A replaceable bumper must protect the outer half of each motor pad on a quadcopter that crashes daily, and double as its landing foot, 2,000 a year. From the motor centre outwards, the pad is 5 mm thick with half-widths of 11 mm at 0, 13.5 at 8.5, 8 at 15 and 4.5 at its end at 26, corners rounded 14, 6, 14 and 5.5 mm, and has edge notches 0.6 mm deep and 1.6 mm high at half thickness, cut by an 8 mm disc midway along the first and last of these flanks. Motor screws with 5.7 mm heads, on 16 to 19 mm circles at 45° to the pad's axis, must clamp the pad directly; the ground lies 4.65 mm below the pad, and the bumper goes on and off by hand from below.

Soft TPU absorbs the knocks and lets the guard snap on without screws. At 2,000 a year moulding pays, so the shape suits two plain mould halves: 1° of draft, and no side cores, because the soft barbs strip off the core.

The guard is a shoe with a 1.8 mm wall. Four barbs of 0.5 mm catch in the pad's notches, and sloping lead-ins let them ride over the edge. The wall ends 4.2 mm up, below the pad's top face, so it stays clear of the motor.

The sole is 4.6 mm thick and fills the space down to the ground. Slots 6.2 mm wide let the screw heads through to bear on the pad, recessed nearly 3 mm above the sole. The toe slopes up at 19° to skid over grass, and the flanks are cut at 45°.

So thick a sole may show sink marks. I accept them on a bumper.

The part in FreeCAD (millimetres):

```python
"""Tip guard. A soft shoe round the outer half of the motor pad. The motor screws' heads pass its floor, so that all four bear on the arm."""

import math
import FreeCAD as App
import Part
from FreeCAD import Vector

HEAD_CLEAR = 6.2
ARM_T = 5
MOTOR_CIRCLES = (16, 19)  # standard M3 patterns of 22xx and 23xx motors
PAD_SIDE = [(-7.5, 13, 4.5), (0, 11, 14), (8.5, 13.5, 6), (15, 8, 14), (26, 4.5, 5.5)]
NOTCH_D, NOTCH_H, NOTCH_DEPTH = 8, 1.6, 0.6  # at half the thickness of the pad's edge, for the guard's barbs
NOTCH_FLANKS = (PAD_SIDE[1:3], PAD_SIDE[3:5])
GUARD_WALL, GUARD_TOP, GUARD_FLOOR, GUARD_START = 1.8, 4.2, 4.6, -0.5
GUARD_RIM, GUARD_MOUTH = 0.5, 0.2  # chamfers on the wall's top, outside and inside
GUARD_DRAFT, GUARD_END_DRAFT = 1, 3
GUARD_BARB = 0.5  # on a 14 degree lead-in, which stays pressed on the edge above the notch; the soft wall peels off by hand
GUARD_SOLE_W, GUARD_SOLE_END, GUARD_SKID_ANGLE, GUARD_FLANK_ANGLE = 20.5, 18, 19, 45
GUARD_WINDOW_X, GUARD_WINDOW_D = 14, 5
GUARD_BORE = 6  # under the motor's shaft

GUARD_PARTING = GUARD_TOP - GUARD_RIM
GUARD_SLOPE = math.tan(math.radians(GUARD_DRAFT))


def outline(corners, beyond, z):
    """A wire through counterclockwise corners (x, y, radius), grown by so much, at that height."""
    points = [Vector(x, y, z) for x, y, r in corners]
    bends = []
    for i, p in enumerate(points):
        u = (p - points[i - 1]).normalize()
        v = (points[(i + 1) % len(points)] - p).normalize()
        turn = math.atan2(u.cross(v).z, u.dot(v))
        p = p + (u + v).cross(Vector(0, 0, 1)) * (beyond / (1 + u.dot(v)))
        r = corners[i][2]
        if r:
            r += math.copysign(beyond, turn)  # hollow corners get tighter
        half = abs(turn) / 2
        reach = r * math.tan(half)
        middle = p + (v - u).normalize() * (r / math.cos(half) - r)
        bends.append((p - u * reach, middle, p + v * reach, r))
    edges = []
    for i, (start, middle, end, r) in enumerate(bends):
        edges.append(Part.LineSegment(bends[i - 1][2], start).toShape())
        if r:
            edges.append(Part.Arc(start, middle, end).toShape())
    return Part.Wire(edges)


def slot(start, end, r, z):
    """A slot's wire along x, between the centres of its ends."""
    a, b = Vector(start, -r, z), Vector(end, -r, z)
    c, d = Vector(end, r, z), Vector(start, r, z)
    return Part.Wire([
        Part.LineSegment(a, b).toShape(),
        Part.Arc(b, Vector(end + r, 0, z), c).toShape(),
        Part.LineSegment(c, d).toShape(),
        Part.Arc(d, Vector(start - r, 0, z), a).toShape(),
    ])


def motor_slots(width):
    """Four slots through the guard's floor, narrower at the bottom."""
    inner, outer = (d / 2 for d in MOTOR_CIRCLES)
    top = slot(inner, outer, width / 2, 0)
    bottom = slot(inner, outer, width / 2 - GUARD_FLOOR * GUARD_SLOPE, -GUARD_FLOOR)
    hole = Part.makeLoft([bottom, top], True, True)
    return [hole.rotated(Vector(0, 0, 0), Vector(0, 0, 1), angle) for angle in (45, 135, 225, 315)]


def round_hole(x, d):
    """A round hole through the guard's floor, narrower at the bottom."""
    return Part.makeCone(d / 2 - GUARD_FLOOR * GUARD_SLOPE, d / 2, GUARD_FLOOR, Vector(x, 0, -GUARD_FLOOR))


def notch_centres(depth):
    """Centres of the four discs that reach so deep into the pad's edge."""
    places = []
    for a, b in NOTCH_FLANKS:
        a, b = Vector(a[0], a[1], 0), Vector(b[0], b[1], 0)
        centre = (a + b) * 0.5 + Vector(0, 0, 1).cross(b - a).normalize() * (NOTCH_D / 2 - depth)
        places += [Vector(centre.x, centre.y, 0), Vector(centre.x, -centre.y, 0)]
    return places


def pad_section(beyond, z):
    """The outer part of the motor pad's outline, grown by so much, at that height."""
    side = [(*PAD_SIDE[0][:2], 0), *PAD_SIDE[1:]]
    return outline([(x, -y, r) for x, y, r in side] + side[::-1], beyond, z)


def half_space(point, axis, angle):
    """A large block on the upper side of a level plane through point, turned about axis."""
    block = Part.makeBox(100, 100, 50, Vector(-50, -50, 0))
    block.Placement = App.Placement(point, App.Rotation(axis, angle))
    return block


def guard_body():
    """The tip guard's outside, with its skid and flanks."""
    sole = GUARD_WALL - (GUARD_PARTING + GUARD_FLOOR) * GUARD_SLOPE
    sections = [pad_section(sole, -GUARD_FLOOR), pad_section(GUARD_WALL, GUARD_PARTING), pad_section(GUARD_WALL - GUARD_RIM, GUARD_TOP)]
    body = Part.makeLoft(sections, True, True)
    body = body.common(half_space(Vector(GUARD_START, 0, GUARD_PARTING), Vector(0, 1, 0), 90 - GUARD_END_DRAFT))
    body = body.common(half_space(Vector(GUARD_SOLE_END, 0, -GUARD_FLOOR), Vector(0, 1, 0), -GUARD_SKID_ANGLE))
    for s in (1, -1):
        body = body.common(half_space(Vector(0, s * GUARD_SOLE_W / 2, -GUARD_FLOOR), Vector(1, 0, 0), s * GUARD_FLANK_ANGLE))
    return body


def guard_pocket():
    """The room for the pad, less the four barbs."""
    sections = [pad_section(0, 0), pad_section(GUARD_PARTING * GUARD_SLOPE, GUARD_PARTING), pad_section(GUARD_MOUTH, GUARD_TOP)]
    catch, crest = (ARM_T - NOTCH_H) / 2, NOTCH_D / 2 - (NOTCH_DEPTH - GUARD_BARB)
    profile = Part.makePolygon([
        Vector(0, 0, catch - GUARD_BARB),
        Vector(crest - 2 * GUARD_BARB, 0, catch - GUARD_BARB),
        Vector(crest, 0, catch + GUARD_BARB),
        Vector(crest - GUARD_BARB, 0, GUARD_TOP),
        Vector(0, 0, GUARD_TOP),
        Vector(0, 0, catch - GUARD_BARB),
    ])
    barb = Part.Face(profile).revolve(Vector(0, 0, 0), Vector(0, 0, 1), 360)
    pocket = Part.makeLoft(sections, True, True)
    for centre in notch_centres(NOTCH_DEPTH):
        pocket = pocket.cut(barb.translated(centre))
    return pocket


guard = guard_body().cut(guard_pocket())
holes = motor_slots(HEAD_CLEAR) + [round_hole(0, GUARD_BORE), round_hole(GUARD_WINDOW_X, GUARD_WINDOW_D)]
for hole in holes:
    guard = guard.cut(hole)

result = guard.removeSplitter()
Part.show(result)
```
